- Carries the controller, radio and motor switches of a pocket quadcopter, and joins its two body shells in position.
- Datum: rotor centre, nose toward -y; mm.
- Shells: clamp the board across a 0.8 gap. Inside they leave a waist of ±10.9, arms 4.9 wide, and round seats of 4.1 radius at (±18, ±18).
- Motors: 6 diameter cans pass through at the seat centres. Two 0.35 leads rise beside each, 3.45 inward of its axis.
- Screws: four, 1.4 diameter, at (±12.35, ±12.35).
- Camera: 8.2 wide, back face at y = -8.4, level with the board.
- Battery contacts: pins 0.8 x 0.2 at (±6.5, -6.8).
- Video module: 0.5 pins at (-8.8, -2), (-8.8, -3.8) and (8.8, -2.9).
- Power switch: slide switch MSK-12C02, body 6.7 x 2.6, soldered underneath at (0, 8.8) with its lever toward the tail. Its two locating pegs, 3 apart, enter the board.
- Falls of 1 m; 200,000 a year.

The 0.8 mm gap sets the thickness. Glass-epoxy FR4, etched and routed, takes both the circuits and the clamping.

The outline is an X that follows the shells with about 0.2 mm to spare. Each arm ends in a ring of 3.95 mm radius, 0.15 mm smaller than its seat, and those four rings line the shells up. The motors should be located by the shells alone, so the bores are 6.5 mm and leave 0.25 mm around the cans. Bores of 6.25 mm would leave only 0.125 mm: a board that shifts by its 0.15 mm would touch the cans before its rings reach their seats. The rings are 0.7 mm wide.

A 1.3 mm wide notch runs from each bore toward the centre, to 3.9 mm from the motor's axis. The leads can lie in it while the motor is pushed down, and are soldered from above afterwards. The inner corners between the arms have large radii, which spread the bending where an arm meets the waist.

The nose is cut back to y = -8.3 for the camera. Holes of 1.6, 1.2 and 0.7 mm clear the screws, contact pins and module pins. The three module pins are unsymmetrical, so it fits only one way.

Two holes of 0.9 mm at (±1.5, 8.8) take the power switch's pegs. Without them it couldn't sit flat on the board for soldering.

CAD program (CadQuery, mm):

```python
"""Flight board."""

import math
import cadquery as cq

SPAN = 36  # from rotor to rotor
ARMS = (45, 135, 225, 315)
POD_AT = SPAN / math.sqrt(2)
LEAD_NOTCH_W, LEAD_NOTCH_R = 1.3, 3.9  # the leads' way up beside the can
SCREW_AT = 12.35
SCREW_HOLE = 1.6
BOARD_T = 0.8
BOARD_WAIST, BOARD_ARM, RING_R, RING_BORE_R = 10.7, 4.5, 3.95, 3.25  # the bores clear the cans by more than the board can shift
CONTACT_X, CONTACT_Y, CONTACT_HOLE = 6.5, -6.8, 1.2
CAMERA_BACK = -8.4
CAMERA_BASE_W = 8.2
VIDEO_PINS = [(-8.8, -2), (-8.8, -3.8), (8.8, -2.9)]
VIDEO_HOLE = 0.7
SWITCH_Y, PEG_X, PEG_HOLE = 8.8, 1.5, 0.9  # for the switch's two locating pegs


def at_pods(plane):
    """The four motor axes, X pointing outward along the arm."""
    return plane.polarArray(POD_AT, ARMS[0], 360, len(ARMS))


def board_blank():
    """The flight board's edge: an X with a ring for each motor, notched for its leads, and a notch for the camera."""
    blank = cq.Workplane("XY").rect(2 * BOARD_WAIST, 2 * BOARD_WAIST).extrude(BOARD_T)
    arm = cq.Workplane("XY").rect(2 * POD_AT, BOARD_ARM).extrude(BOARD_T)
    for angle in ARMS[:2]:
        blank = blank.union(arm.rotate((0, 0, 0), (0, 0, 1), angle))
    blank = blank.edges("|Z").filter(lambda e: e.Center().Length < SPAN / 2).fillet(8)

    blank = blank.union(at_pods(cq.Workplane("XY")).circle(RING_R).extrude(BOARD_T))
    blank = (
        blank.edges("|Z")
        .filter(lambda e: abs(e.Center().Length - POD_AT + 3.1) < 0.5)
        .fillet(0.5)
    )

    camera_notch = (
        cq.Workplane("XY")
        .center(0, CAMERA_BACK + 0.1 - 8 / 2)
        .rect(CAMERA_BASE_W + 1.2, 8)
        .extrude(BOARD_T)
        .edges("|Z")
        .fillet(0.5)
    )
    blank = blank.cut(camera_notch)

    blank = blank.cut(at_pods(cq.Workplane("XY")).circle(RING_BORE_R).extrude(BOARD_T))
    lead_notch = (
        cq.Workplane("XY")
        .center(POD_AT - LEAD_NOTCH_R / 2, 0)
        .rect(LEAD_NOTCH_R, LEAD_NOTCH_W)
        .extrude(BOARD_T)
        .edges("|Z")
        .fillet(0.5)
    )
    for angle in ARMS:
        blank = blank.cut(lead_notch.rotate((0, 0, 0), (0, 0, 1), angle))
    return blank


board = (
    board_blank()
    .copyWorkplane(cq.Workplane("XY", origin=(0, 0, BOARD_T)))
    .rarray(2 * SCREW_AT, 2 * SCREW_AT, 2, 2)
    .hole(SCREW_HOLE)
    .pushPoints([(-CONTACT_X, CONTACT_Y), (CONTACT_X, CONTACT_Y)])
    .hole(CONTACT_HOLE)
    .pushPoints(VIDEO_PINS)
    .hole(VIDEO_HOLE)
    .pushPoints([(-PEG_X, SWITCH_Y), (PEG_X, SWITCH_Y)])
    .hole(PEG_HOLE)
)

result = board
```
